Four wheels of an underwater cleaner each turn on a fixed 25 mm journal, the front two on a 30 mm bush that is pressed over it and ends flush with it, and must be kept from sliding off, even if the cleaner's whole 64 N weight pulls on one wheel. The journal ends 0.3 mm beyond the wheel's hub and has a central pilot for a 4.2 mm screw with an 8 mm head, and a 3.2 mm hole, 3 mm deep, 7.2 mm off centre; the largest hub bore to be covered is 29.6 mm. A cap over the hub leaves a space 39 mm across and 8.7 mm high above the journal's end, screw head included. With 60,000 cleaners a year, 240,000 are needed.

A washer that only clamped would be dragged round by the wheel and could loosen its screw. So this disc has a 3 mm peg, 2.5 mm long, that drops into the journal's off-centre hole and stops it turning.

The disc is 36 mm across. That covers the 29.6 mm bore by 3.2 mm all round and stays 1.5 mm clear of the cap. It is acetal, because the turning hub rubs on it with only water between them.

The thickness comes from the pull. With 64 N at 16.5 mm radius, held by a head of 4 mm radius, the moment is about 800 N mm on a 25 mm circumference. At 3 mm thick that gives some 21 MPa, which acetal stands.

The disc and its 3.5 mm screw head take 6.5 mm of the 8.7 mm height. It is injection moulded flat, parted on its underside, with the outer edge chamfered.

The part in FreeCAD (millimetres):

```python
"""Retaining disc."""

import math
import FreeCAD as App
import Part
from FreeCAD import Vector

CLEAR = 4.6
DISC_D = 36
DISC_T = 3
PEG_D = 3
PEG_AT = 7.2


def lean(length, angle):
    """How far a drafted face leans in over a length."""
    return abs(length) * math.tan(math.radians(angle))


def turned(*outline):
    """A solid of revolution about Z from its (radius, height) outline."""
    points = [Vector(r, 0, z) for r, z in outline]
    face = Part.Face(Part.makePolygon(points + points[:1]))
    return face.revolve(Vector(0, 0, 0), Vector(0, 0, 1), 360)


def post(x, y, z0, z1, d, draft):
    """A round post or hole, d across at z0, that narrows toward z1."""
    return Part.makeCone(d / 2, d / 2 - lean(z1 - z0, draft), abs(z1 - z0), Vector(x, y, z0), Vector(0, 0, z1 - z0))


disc = turned((CLEAR / 2, 0), (DISC_D / 2, 0), (DISC_D / 2, DISC_T - 0.8), (DISC_D / 2 - 0.8, DISC_T), (CLEAR / 2, DISC_T))
disc = disc.fuse(post(PEG_AT, 0, 0, -2.5, PEG_D, 3)).removeSplitter()

result = disc
Part.show(result)
```
